Each finger of a robot gripper rides on one of these toothed slides, driven by a pinion of 24 teeth, module 0.5 and 20° pressure angle. Measure from the pinion's axis. The slide runs in a straight channel of aluminium, from 5.4 to 13.55 mm to one side and 6 mm deep, with a steel plate over it. The channel reaches 29 mm either way along the travel. The stainless pinion is 5 mm wide. The finger stands on the slide's top and is held by two M2 screws, 10.5 mm to the side and 7 and 12 mm along when the gripper is shut. From there it moves 25 mm outward. The pinion pushes with 33 N, and the finger grips with 20 N well above the slide. No oil may reach the bottles; 48 a year are needed.

Length comes first. With the gripper shut, the slide must reach past the screw at 12 mm, so it ends at 15. With the gripper open, the pinion meets it 25 mm further back, so it runs to −30 and keeps 5 mm of teeth in reserve. At full opening, 34 mm still lie in the channel to resist the finger's tipping.

I mill it from brass C360, which is to run without oil, and then cut the teeth. Its wear on the plain aluminium is to be tested. The body is 8 mm wide and 5.8 mm high, which leaves 0.15 mm at the side and 0.2 mm under the plate. Tooth stress is about 33/(5 × 0.5 × 0.45) = 29 MPa, low for brass. The two M2 threads go right through, with nearly 3 mm between them and the tooth roots.

The model, in CadQuery:

```python
"""Gripper rack."""

import math
import cadquery as cq

GEAR_MODULE = 0.5
PINION_TEETH = 24
RACK_SPAN = (-30, 15)
RACK_BACK = 13.5
RACK_HIGH = 5.8
FINGER_SCREWS = [(7, 10.5), (12, 10.5)]

PITCH_RADIUS = GEAR_MODULE * PINION_TEETH / 2


def rack_gaps():
    pitch = math.pi * GEAR_MODULE
    return [k * pitch for k in range(math.floor(RACK_SPAN[0] / pitch), math.ceil(RACK_SPAN[1] / pitch) + 1)]


def rack_blank():
    front = PITCH_RADIUS - GEAR_MODULE
    return (
        cq.Workplane("XY")
        .box(RACK_SPAN[1] - RACK_SPAN[0], RACK_BACK - front, RACK_HIGH, centered=False)
        .translate((RACK_SPAN[0], front, 0))
        .faces(">Z")
        .workplane(origin=(0, 0, 0))
        .pushPoints(FINGER_SCREWS)
        .hole(2)
    )


lean, half = math.tan(math.radians(20)), math.pi * GEAR_MODULE / 4
flank = [(-1.2 * GEAR_MODULE, half + 1.2 * GEAR_MODULE * lean), (1.25 * GEAR_MODULE, half - 1.25 * GEAR_MODULE * lean)]

gap = (
    cq.Workplane("XY")
    .polyline([(-w, PITCH_RADIUS + y) for y, w in flank] + [(w, PITCH_RADIUS + y) for y, w in flank[::-1]])
    .close()
    .extrude(RACK_HIGH)
    .val()
)
gaps = cq.Workplane("XY").pushPoints([(x, 0) for x in rack_gaps()]).eachpoint(lambda loc: gap.moved(loc))

result = rack_blank().cut(gaps)
```
